- Joins a robot's lower arm to its rolling forearm, and houses the forearm's gears.
- Datum: forearm axis, above the elbow axis; x forward, y left, z up, in mm.
- Elbow axis: z −150. Arm eyes end at y ±98, radius 42; the arm's end, y −95 to 82, has radius 50, and swings 65° forward and 60° back from straight down; two 42 mm journals, flanges seated at y ±120, six M6 on a 72 circle.
- Rod pin: 35 mm, x −214.5, z −165.
- Forearm spindle: taper bearings 80 × 110 × 20 at x −14 to 6 and 165 to 185; seal 120 × 12 ahead.
- Gears: radius 95.3 on the axis, x −57 to −36; radius 52 at y −108.75, x −28 to −18, its shaft in a 28 × 8 bearing from x −14.
- Motor: face at x 18, y −166.35; pilot 50, four M6 on a 100 circle.
- Motor flange: closes the gear room at x −75, and carries the rear bearing of the smaller gear's shaft; eight M6, an 8 mm dowel at y 30, z 114, and a diamond pin at y −120, z 116.
- A 20 mm cable bundle passes beside the spindle.
- Rod force: 10.6 kN peak; about 23 kN in a crash.
- 400 a year; grease inside.

One casting holds the elbow axis, rod pin, forearm bearings and the gear shaft's front bearing, so no joint between them can shift. The shaft's rear bearing sits in the motor flange, which a dowel and a diamond pin keep in place. The housing moves with the arm, so it is aluminium A356. At 400 a year I sand-cast it, parted on the middle plane, with one core for gear room and barrel and another for the gap between the cheeks.

The cheeks are 18 mm thick, with their inner faces at ±100 mm, which leaves 2 mm beside each arm eye. Bosses thicken them at the rod pin. Half the crash force on 24 mm of pin gives 11,500/(24 × 35) = 14 MPa.

The barrel has an 11 mm wall between its bearings, whose outer rings stand 159 mm apart. Both seats are ground in line.

The axis 4 motor's pilot hole is 0.6 mm large, so the motor can be pushed into mesh before it is tightened. A slot beside the barrel lets the cables through.

CAD program (CadQuery, mm):

```python
"""Elbow housing."""

import math
import cadquery as cq

ELBOW_OFFSET = 150
CRANK, CRANK_LAG = 215, 4  # the parallelogram's short side, and its angle to the forearm
DRAFT = 1.5
SNUG = 0.01
CUP_GRIP = 0.05
MOTOR_FLOAT = 0.6  # of a motor's pilot: the motor is pushed into mesh, and then screwed tight
ZERO_HOLE = (3, 2)  # diameter, depth: one on each side of every joint; they line up at the axis's zero, and take the setting gauge's pins
LEAD_IN = 0.5
PITCH = {3: 0.5, 4: 0.7, 5: 0.8, 6: 1, 8: 1.25, 10: 1.5, 12: 1.75, 16: 2}
DIAMOND_PIN_SHANK = 6
BEARINGS = {"32916": 110, "6001": 28}  # outside diameters
SEAL = (120, 12)  # DIN 3760, 100 x 120: outside diameter, width
CLIP_REACH = 10
BUNDLE = {1: 14, 2: 18, 3: 20, 6: 28}
MOTOR_SQUARE, MOTOR_PILOT, MOTOR_CIRCLE = 90, 50, 100
JOURNAL_SCREWS = (72, 6)
JOURNAL_RECESS = 97
ROD_PIN_SEAT = 35
ROD_PAD = 95
ROD_PAD_RADIUS = 26
LONG_PINION_TEETH, AXIS4_WHEEL_TEETH = 16, 128  # of module 0.8
AXIS4_PINION_TEETH, TUBE_TEETH = 20, 125  # of module 1.5
AXIS4_PINION_AT = 1.5 * (TUBE_TEETH + AXIS4_PINION_TEETH) / 2
AXIS4_MOTOR_AT = AXIS4_PINION_AT + 0.8 * (AXIS4_WHEEL_TEETH + LONG_PINION_TEETH) / 2
AXIS4_SEAT = 18
GEAR_JOINT = -75
GEAR_FLOOR = -14
AXIS4_SEAT_EDGE = -120.5
GEAR_CASE = [(0, 4, 137), (-140, 50, 75), (-166, 0, 56)]
GEAR_ROOM = [(0, 15, 117), (-140, 50, 66), (-166, 0, 47)]
GEAR_SUMP, GEAR_SUMP_FROM = [(0, 24, 106), (-140, 50, 64), (-166, 0, 45)], -34
GEAR_CASE_SCREWS = [(-162, 109), (-203, 60), (-194, -36)]
PACK_SCREW_RADIUS = 117
PACK_SCREW_ANGLES = (0, 50, 100, 219, 320)
GEAR_CASE_DOWELS = [(30, 114), (-120, 116)]  # a round one, and a diamond pin
BARREL, BARREL_END = [(0, 75), (150, 75), (160, 80)], 200  # x, radius
BARREL_CORE, CASE_SCREW_BOSS = [(14, 50), (26, 64), (145, 64), (157, 50)], 17
CHEEK = [(0, -150, 83), (125, -60, 13), (-48, -60, 13), (-88, -88, -22), (-214.5, -165, 41)]
CHEEK_INSIDE, CHEEK_OUTSIDE, JOURNAL_SEAT = 100, 118, 120
CHEEK_BOSS, CHEEK_COLLAR = (36, 121), (53, 131)  # round the rod pin, and round the journal: radius, face
KEYHOLE = [(-30, -145, 16), (-44, -62, 6), (-52, -62, 6), (-88, -88, -26), (-105, -124, 6), (-105, -146, 6)]  # the rib from the journal's collar rearward, and up to the gear case
FORK_GAP = [(150, -79), (2, -79), (2, -96), (-22, -102), (-82, -137), (-82, -95), (-285, -95), (-285, -260), (150, -260)]
CABLE_SLOT, BARREL_CLIP, CASE_CLIP = (6, 62, 44, 100), (26, 79), (-50, 28)
REAR_CUP_AT = 6
FRONT_CUP_AT = 165
BARREL_SEAL_AT = 199
SLOPE = math.tan(math.radians(DRAFT))


def polar(radius, angle):
    return radius * math.cos(math.radians(angle)), radius * math.sin(math.radians(angle))


def outline(plane, circles, grow=0):
    """The wire of tangents and arcs round a list of corners."""
    circles = [(x, y, r + grow) for x, y, r in circles]
    tangents = []
    for (x0, y0, r0), (x1, y1, r1) in zip(circles, circles[1:] + circles[:1]):
        normal = math.atan2(y1 - y0, x1 - x0) - math.acos((r0 - r1) / math.hypot(x1 - x0, y1 - y0))
        way = cq.Vector(math.cos(normal), math.sin(normal))
        tangents.append((cq.Vector(x0, y0) + way * r0, cq.Vector(x1, y1) + way * r1))
    wire = plane.moveTo(tangents[0][0].x, tangents[0][0].y)
    for (_, end), (onward, _) in zip(tangents, tangents[1:] + tangents[:1]):
        wire = wire.lineTo(end.x, end.y).tangentArcPoint((onward.x, onward.y), relative=False)
    return wire.close()


def spin(spots, points):
    """A body of revolution on each spot of a workplane, from (radius, height) points."""
    body = cq.Workplane("XZ").polyline(points).close().revolve(360, (0, 0, 0), (0, 1, 0)).val()
    return spots.eachpoint(lambda spot: body.moved(spot), True)


def boss(spots, radius, height):
    """Round bosses that narrow from the workplane to their height."""
    return spin(spots, [(0, 0), (radius, 0), (radius - abs(height) * SLOPE, height), (0, height)])


def bore(spots, diameter, depth):
    """Holes with a lead-in at their mouth on the workplane."""
    r = diameter / 2
    return spin(spots, [(0, 0), (r + LEAD_IN, 0), (r, math.copysign(LEAD_IN, depth)), (r, depth), (0, depth)])


def tap_drill(size):
    return round(size - PITCH[size], 1)


def tap(spots, size, depth):
    """Blind tapped holes, the core drilled three pitches deeper."""
    r, core = size / 2, tap_drill(size) / 2
    end = depth + math.copysign(3 * PITCH[size], depth)
    return spin(spots, [(0, 0), (r, 0), (r, depth), (core, depth), (core, end), (0, end)])


def across(x):
    """The workplane across the barrel at x."""
    return cq.Workplane("YZ", origin=(x, 0, 0))


ROD_PIN_AT = (-polar(CRANK, CRANK_LAG)[0], -ELBOW_OFFSET - polar(CRANK, CRANK_LAG)[1])  # x, z
CASE_SCREWS = [polar(PACK_SCREW_RADIUS, angle) for angle in PACK_SCREW_ANGLES] + GEAR_CASE_SCREWS


def elbow_casting():
    """Gear case, barrel and the block of the two cheeks, parted at y = 0."""
    half = 225
    ends = (
        cq.Workplane("XY")
        .polyline([(GEAR_JOINT - 20, -half), (-6, -half), (-6 + half * SLOPE, 0), (-6, half), (GEAR_JOINT - 20, half)])
        .close()
        .extrude(1000, both=True)
    )
    case = outline(across(GEAR_JOINT - 10), GEAR_CASE).extrude(4 - GEAR_JOINT + 10).intersect(ends)
    rim = BARREL[-1][1]
    barrel = spin(across(0), [(0, -10), (BARREL[0][1], -10), *((r, x) for x, r in BARREL[1:]), (rim, BARREL_END), (0, BARREL_END)])
    outside = cq.Workplane("XZ", origin=(0, -CHEEK_OUTSIDE, 0))
    cheeks = (
        outline(cq.Workplane("XZ"), CHEEK)
        .extrude(CHEEK_OUTSIDE, taper=DRAFT)
        .union(boss(outside.pushPoints([(0, -ELBOW_OFFSET)]), CHEEK_COLLAR[0], CHEEK_COLLAR[1] - CHEEK_OUTSIDE))
        .union(boss(outside.pushPoints([ROD_PIN_AT]), CHEEK_BOSS[0], CHEEK_BOSS[1] - CHEEK_OUTSIDE))
        .union(outline(outside, KEYHOLE).extrude(CHEEK_COLLAR[1] - CHEEK_OUTSIDE, taper=DRAFT))
        .mirror("XZ", union=True)
    )
    motor_block = (
        cq.Workplane("XZ", origin=(AXIS4_SEAT - 17, 0, 0))
        .placeSketch(cq.Sketch().rect(50, 112).vertices().fillet(7))
        .extrude(AXIS4_MOTOR_AT + MOTOR_SQUARE / 2, taper=DRAFT)
    )
    clip_pad = (
        cq.Workplane("ZX", origin=(BARREL_CLIP[0] + 10, 60, 0))
        .placeSketch(cq.Sketch().rect(26, 44).vertices().fillet(5))
        .extrude(BARREL_CLIP[1] - 60, taper=DRAFT)
    )
    return case.union(barrel).union(cheeks).union(motor_block).union(clip_pad)


def elbow_gear_core():
    neck = BARREL_CORE[0][1]
    return (
        outline(across(GEAR_JOINT - 8), GEAR_ROOM)
        .extrude(GEAR_SUMP_FROM - GEAR_JOINT + 8, taper=DRAFT)
        .union(outline(across(GEAR_SUMP_FROM), GEAR_SUMP).extrude(GEAR_FLOOR - GEAR_SUMP_FROM, taper=DRAFT))
        .cut(boss(across(GEAR_FLOOR).pushPoints(CASE_SCREWS + GEAR_CASE_DOWELS), CASE_SCREW_BOSS, GEAR_JOINT - 8 - GEAR_FLOOR))
        .union(spin(across(0), [(0, GEAR_FLOOR), (neck, GEAR_FLOOR), *((r, x) for x, r in BARREL_CORE), (neck, BARREL_END + 6), (0, BARREL_END + 6)]))
    )


def elbow_fork_core():
    """The room between the cheeks, and the cables' slot beside the barrel."""
    x0, x1, y0, y1 = CABLE_SLOT
    bottom = FORK_GAP[0][1] - 1
    slot = (
        cq.Workplane("XY")
        .box(x1 - x0, y1 - y0, -40 - bottom, centered=False)
        .translate((x0, y0, bottom))
        .cut(across(0).circle(BARREL[0][1] + 0.5).extrude(BARREL_END))
    )
    core = cq.Workplane("XZ").polyline(FORK_GAP).close().extrude(CHEEK_INSIDE, both=True).union(slot)
    for side in (-1, 1):
        pad = cq.Workplane("XZ", origin=(ROD_PIN_AT[0], side * CHEEK_INSIDE, ROD_PIN_AT[1]))
        core = core.cut(boss(pad, ROD_PAD_RADIUS, side * (CHEEK_INSIDE - ROD_PAD)))
    return core


cup = BEARINGS["32916"] - CUP_GRIP
housing = (
    elbow_casting()
    .cut(elbow_gear_core())
    .cut(elbow_fork_core())
    .cut(outline(across(GEAR_JOINT - 20), GEAR_CASE, 2).extrude(20))
)

# gear case
pinion = cq.Workplane("YZ", origin=(GEAR_FLOOR, -AXIS4_PINION_AT, 0))
housing = (
    housing.cut(bore(across(GEAR_FLOOR), cup, REAR_CUP_AT - GEAR_FLOOR))
    .cut(bore(pinion, BEARINGS["6001"] - SNUG, 8))
    .cut(pinion.circle(22 / 2).extrude(9))
    .cut(tap(across(GEAR_JOINT).pushPoints(CASE_SCREWS), 6, 15))
    .cut(across(GEAR_JOINT).pushPoints(GEAR_CASE_DOWELS[:1]).circle(8 / 2).extrude(10))
    .cut(across(GEAR_JOINT).pushPoints(GEAR_CASE_DOWELS[1:]).circle(DIAMOND_PIN_SHANK / 2).extrude(10))
)

# barrel
seal_floor = BARREL_SEAL_AT - SEAL[1]
housing = (
    housing.cut(bore(across(BARREL_END), SEAL[0], seal_floor - BARREL_END))
    .cut(bore(across(seal_floor), cup, FRONT_CUP_AT - seal_floor))
)

# motor seat
motor = cq.Workplane("YZ", origin=(AXIS4_SEAT, -AXIS4_MOTOR_AT, 0))
housing = (
    housing.cut(cq.Workplane("XY").box(12, AXIS4_SEAT_EDGE + 250, 120, centered=False).translate((AXIS4_SEAT, -250, -60)))
    .cut(bore(motor, MOTOR_PILOT + MOTOR_FLOAT, -4))
    .cut(motor.circle(22 / 2).extrude(GEAR_FLOOR - AXIS4_SEAT))
    .cut(tap(motor.polarArray(MOTOR_CIRCLE / 2, 45, 360, 4), 6, -14))
)

# journals and rod pin
for side in (-1, 1):
    collar = cq.Workplane("XZ", origin=(0, side * CHEEK_COLLAR[1], -ELBOW_OFFSET))
    seat = cq.Workplane("XZ", origin=(0, side * JOURNAL_SEAT, -ELBOW_OFFSET))
    housing = (
        housing.cut(collar.circle(JOURNAL_RECESS / 2).extrude(side * (CHEEK_COLLAR[1] - JOURNAL_SEAT)))
        .cut(bore(seat, 42, side * (JOURNAL_SEAT - CHEEK_INSIDE)))
        .cut(tap(seat.polarArray(JOURNAL_SCREWS[0] / 2, 0, 360, JOURNAL_SCREWS[1]), 6, side * 13))
    )
rod_pin = cq.Workplane("XZ", origin=(ROD_PIN_AT[0], CHEEK_BOSS[1], ROD_PIN_AT[1]))
housing = housing.cut(bore(rod_pin, ROD_PIN_SEAT, 2 * CHEEK_BOSS[1]))

# zero hole, ending in the drill's point
r, depth = ZERO_HOLE[0] / 2, ZERO_HOLE[1]
zero = cq.Workplane("XY", origin=(BARREL_END - 8, 0, BARREL[-1][1]))
housing = housing.cut(spin(zero, [(0, 1), (r, 1), (r, -depth), (0, -depth - 0.6 * r)]))

# screws of the P-clips
barrel_clip = cq.Workplane("ZX", origin=(BARREL_CLIP[0] + BUNDLE[3] / 2 + CLIP_REACH, BARREL_CLIP[1], 0))
clip_y, clip_z = polar(GEAR_CASE[0][2], CASE_CLIP[1])
case_clip = cq.Workplane(
    cq.Plane(
        origin=(CASE_CLIP[0], GEAR_CASE[0][0] + clip_y, GEAR_CASE[0][1] + clip_z),
        xDir=(1, 0, 0),
        normal=(0, *polar(1, CASE_CLIP[1])),
    )
)
housing = housing.cut(tap(barrel_clip, 5, -10)).cut(tap(case_clip, 5, -10))

result = housing
```
